The gripper of a palletizing robot hangs from this plate. Above its middle is a round neck, 100 mm across, with a 45 mm spigot and, on a 72 mm circle, four M12 threads and four 12 mm dowels between them. Below, two bars 40 mm wide run lengthwise at 150 mm to either side, with M8 threads 95 mm from the middle; their tops lie 15 mm under the neck's face. A bearing bracket hangs from the underside, between neck and bars. Two M18 sensors look down beside the neck. Buffers on M8 studs, 40 mm high, must end 160 mm from the centre at both ends, to stop the jaws. Some 160 kg hangs with its centre 0.4 m lower and swings at up to 17 m/s²; the wrist twists with 2,400 N m. 300 a year.

The swing bends the plate where the neck's edge presses on it: 160 x 17 x 0.4 = 1.09 kN m, half to each side. Over 240 mm of width and 20 mm of thickness that is about 34 MPa. At 15 mm it would be 60, too much beside an edge that frets. So the plate is 20 mm thick and stepped down to 15 over the bars, which keeps them at their height.

I mill it from 6061-T6 tooling plate, as weight here comes off the payload, and anodise it. The length is 240 mm, which puts the buffers' ends at 160. The width of 340 mm covers both bars.

Each dowel carries 2,400 / (4 x 0.036) = 16.7 kN, about 70 MPa on its hole. All four must share it, so their holes are reamed through neck and plate together.

The bracket's two M6 threads lie 65 mm from the centre, 15 mm outside the neck's edge, where the plate is less stressed.

The model, in CadQuery:

```python
"""Centre plate."""

import cadquery as cq

LEAD = 1  # lead-in chamfer
EDGE_BREAK = 0.5
CLEAR = {3: 3.4, 4: 4.5, 5: 5.5, 6: 6.6, 8: 9, 10: 11, 12: 13.5, 16: 17.5, 20: 22}  # ISO 273
DOWEL = (12, 40)
JAW_BUFFER = (30, 40, 8, 16)
NECK_SPIGOT = (45, 5)
NECK_BOLTS = (4, 72, 12, 45)  # count, circle, screw, start
NECK_DOWELS = (*NECK_BOLTS[:3], 0)  # they carry the peak of axis 4
CENTRE_PLATE, BAR, BAR_Y = (240, 340, 20), (920, 40, 50), 150
BAR_SEAT, REBATE_Y = 15, BAR_Y - BAR[1] / 2 - 1  # the plate is this thick over the side bars, which lie in rebates
BAR_SCREWS = [(x, y) for x in (-95, 95) for y in (-BAR_Y, BAR_Y)]
SENSORS = [(0, 105), (0, -105)]
HANGER_SCREWS = [(0, -65), (0, 65)]  # their threads stay clear of the neck's edge


def around(plate, ring):
    count, circle, _, start = ring
    return plate.polarArray(circle / 2, start, 360, count)


def stud_depth(buffer):
    return buffer[3] + 3


long, wide, thick = CENTRE_PLATE
plate = (
    cq.Workplane("XY")
    .rect(long, wide)
    .extrude(-thick)
    .edges("|Z")
    .fillet(6)
    .faces("|Z")
    .edges()
    .chamfer(EDGE_BREAK)
)

rebate_y = (REBATE_Y + wide / 2) / 2
rebates = (
    cq.Workplane("XY", origin=(0, 0, -thick))
    .pushPoints([(0, -rebate_y), (0, rebate_y)])
    .rect(long, wide / 2 - REBATE_Y)
    .extrude(thick - BAR_SEAT)
)
plate = cq.Workplane("XY").newObject([plate.cut(rebates).val()])

plate = plate.pushPoints([(0, 0)]).cskHole(NECK_SPIGOT[0], NECK_SPIGOT[0] + 2 * LEAD, 90)
plate = around(plate, NECK_BOLTS).hole(CLEAR[12])
plate = around(plate, NECK_DOWELS).hole(DOWEL[0])
plate = plate.pushPoints(HANGER_SCREWS).hole(6)
plate = plate.pushPoints(BAR_SCREWS).hole(CLEAR[8])
plate = plate.pushPoints(SENSORS).hole(18)

for side in (1, -1):
    stud_hole = (
        cq.Workplane("YZ", origin=(side * long / 2, 0, -thick / 2))
        .circle(JAW_BUFFER[2] / 2)
        .extrude(-side * stud_depth(JAW_BUFFER))
    )
    plate = plate.cut(stud_hole)

result = plate
```
